This propeller drives the port side of a survey boat, inside a duct of 76 mm bore. Driving ahead, it turns counter-clockwise seen from astern, at 7,000 rpm. The motor gives 1.15 N m, 1.6 at peak, and the thrust is 150 N. It also runs in reverse.

Measure along the shaft from the shoulder where it drops from 10 to 8 mm diameter. Ahead of the shoulder is the 10 mm part, with a 3 × 20 mm cross pin at 3.5. Astern, a steel sleeve, 12 mm outside and 14.5 long, will be bonded into your part; the nut clamps that sleeve. Fixed parts begin 7 mm ahead of the shoulder (a fairing 34 across) and 15.5 astern (a cone 32 across).

Water may be salt, with weed and sand. Make 120 a year.

Twisted blades at 120 a year don't pay for a mould, so the propeller is printed from PA12 powder, which is tough and doesn't corrode.

A diameter of 74 leaves 1 mm to the duct. Three left-handed blades have a pitch of 70, which should load the motor fully: 1,000 × 116.7² × 0.074⁵ × 0.038 = 1.15 N m. They thin from about 4 mm at the hub to under 2 at the tip. With 50 N on each, 12 mm out from the hub, the root sees 600 / 39 = 15 MPa.

The hub is 32 across, in line with the fairings, and 20 long, from 6 ahead of the shoulder to 14 astern. The sleeve thus stands 0.5 mm proud, and the nut squeezes no nylon. The hub's bore is printed 11.5 and reamed to 12.1.

The pin drives through a slot printed 2.6 and milled to 3.2 wide. At peak torque each end pushes with 1.6 / (2 × 0.0077) = 104 N, about 7 MPa. The slot's floor is 0.5 clear of the pin.

Powder printing holds only about ±0.3 mm. Printed at 12.1 and 3.2, bore and slot would have just 0.05 and 0.1 mm a side to spare, and could come out too tight for sleeve and pin. So the model below, which is the print file, has both 0.6 undersize. After printing, the bore is reamed to 12.1. Its last 3 mm before the shoulder are printed 13 wide: the reamer's tapered tip ends there, and the step that stops the sleeve stays square. The slot, whose floor and closed ends leave a file no run, is milled to 3.2 wide and 22 long with a 2 mm cutter, so that its round corners clear the pin's ends. For this the hub sits on a peg in the reamed bore, which centres the slot.

The part in CadQuery (millimetres):

```python
"""Port propeller, as printed. z points ahead along the shaft, whose shoulder lies at z = -63."""

import math

import cadquery as cq

HUB_D = 32
PROP_D, PROP_PITCH, PROP_BLADES, PROP_Z, PROP_SEAT_Z = 74, 70, 3, (-77, -57), -63
PROP_BORE = 11.5  # reamed to 12.1 after printing
REAMER_ROOM = (13, 3)  # diameter and length of the bore's end, where the reamer's tip runs out
PIN_Z, PIN_SEAT, PIN_SLOT = -59.5, 10, 2.6  # the slot is milled to 3.2 x 22 after printing
BLADE = [(12, 20, 4.6), (19, 26, 3.8), (26, 30, 3), (32, 27, 2.3), (38, 16, 1.7)]  # radius, chord, thickness
PRINT_PLAY = 0.35  # on each side of a printed piece
hand = -1

middle = sum(PROP_Z) / 2
sections = []
for radius, chord, thick in BLADE:
    pitch_angle = math.degrees(math.atan2(PROP_PITCH, 2 * 3.1416 * radius))
    section = cq.Workplane("YZ", origin=(radius, 0, middle)).ellipse(
        chord / 2, thick / 2, rotation_angle=hand * pitch_angle
    )
    sections.append(section.val())
blade = cq.Workplane(obj=cq.Solid.makeLoft(sections)).intersect(
    cq.Workplane("XY", origin=(0, 0, middle)).circle(PROP_D / 2).extrude(20, both=True)
)

prop = cq.Workplane("XY", origin=(0, 0, PROP_Z[0])).circle(HUB_D / 2).extrude(PROP_Z[1] - PROP_Z[0])
for i in range(PROP_BLADES):
    prop = prop.union(blade.rotate((0, 0, 0), (0, 0, 1), 90 + i * 360 / PROP_BLADES))

pin_seat = (
    cq.Workplane("XY", origin=(0, 0, PROP_Z[0] - 1))
    .circle(PIN_SEAT / 2 + PRINT_PLAY)
    .extrude(PROP_Z[1] - PROP_Z[0] + 2)
)
seat = cq.Workplane("XY", origin=(0, 0, PROP_SEAT_Z))
bore = seat.circle(PROP_BORE / 2).extrude(PROP_Z[0] - PROP_SEAT_Z)
reamer_room = seat.circle(REAMER_ROOM[0] / 2).extrude(-REAMER_ROOM[1])
pin_slot = (
    cq.Workplane("XY", origin=(0, 0, PIN_Z - 2))
    .rect(20 + 2 * PRINT_PLAY, PIN_SLOT)
    .extrude(10)
)

result = prop.cut(pin_seat).cut(bore).cut(reamer_room).cut(pin_slot)
```
